The outer edge of a carrier's cargo frame needs a straight member on each side, 100 a year. Lengths are rearward from the vehicle's datum, in mm. It butts against the front member at 27, and at its rear end meets a corner member that turns 26 degrees inward, their centrelines crossing at 756.5. Cross members join its inner face at 209, 521 and 743. All neighbours are 22 mm square steel tube, welded, with their tops flush. At the same three places an M8 cargo bolt passes down through the member, inside a welded steel sleeve 12 mm in diameter. Of the 500 kg cargo, a quarter, 1,226 N, may rest on one point between two cross members. Crates get dropped on it, outdoors.

Square tube of 22 mm keeps the top flush with the neighbours and gives each a flat face to weld to. The wall is 3 mm, in S355.

The longest span is 312 mm. With 1,226 N in its middle and free ends, the moment is 1,226 × 312 / 4 = 96 N m, about 80 MPa. If the joints hold the ends stiffly, half of that moment falls on a section weakened by a bolt hole; without counting the sleeve, that is also about 80 MPa. The rest is in hand for dropped crates.

The front end is sawn square. The rear end is mitred at 13 degrees, half the corner's angle, so both tubes meet with equal faces. The shorter, inner face ends at 754, just where the last cross member's side does, so that joint lies wholly on straight tube.

Three 12.2 mm holes go through both walls for the sleeves.

The part in build123d (millimetres):

```python
"""Side rail."""

import math
from build123d import *

RAIL, RAIL_WALL, RAIL_R = 22, 3, 3.5
ROWS = (16, 209, 521, 743, 960)  # middles of the cross rows
CORNER_ANGLE = 26
CORNER_Y = ROWS[3] + RAIL / 2 + RAIL / 2 * math.tan(math.radians(CORNER_ANGLE / 2))
RACK_SLEEVE_HOLE = 12.2


def tan(degrees):
    return math.tan(math.radians(degrees))


def outline(points):
    """A polygon; a third number rounds that corner."""
    turning = sum(a[0] * b[1] - b[0] * a[1] for a, b in zip(points, [*points[1:], points[0]]))
    with BuildSketch() as shape:
        Polygon(*[p[:2] for p in (points if turning > 0 else points[::-1])], align=None)
        for x, y, r in (p for p in points if len(p) == 3 and p[2]):
            fillet(shape.vertices().sort_by_distance((x, y, 0))[0], r)
    return shape.sketch


def tube(w, h, wall, r, start, end, mitres=(0, 0)):
    """Box section along X, w along Y; a mitre moves its cut by its tangent times y."""
    with BuildPart() as bar:
        with BuildSketch(Plane.YZ.offset(start - w)):
            RectangleRounded(w, h, r)
            RectangleRounded(w - 2 * wall, h - 2 * wall, r - wall, mode=Mode.SUBTRACT)
        extrude(amount=end - start + 2 * w)
        extrude(outline([(x + way * w * tan(m), way * w) for x, m, ways in zip((start, end), mitres, ((1, -1), (-1, 1))) for way in ways]), h, both=True, mode=Mode.INTERSECT)
    return bar.part


SIDE_RAIL_START = ROWS[0] + RAIL / 2
start = SIDE_RAIL_START
end = CORNER_Y
mitres = (0, -CORNER_ANGLE / 2)
holes = ROWS[1:4]

with BuildPart() as bar:
    add(tube(RAIL, RAIL, RAIL_WALL, RAIL_R, start, end, mitres))
    for x in holes:
        with Locations((x, 0, 0)):
            Hole(RACK_SLEEVE_HOLE / 2)

result = bar.part
```
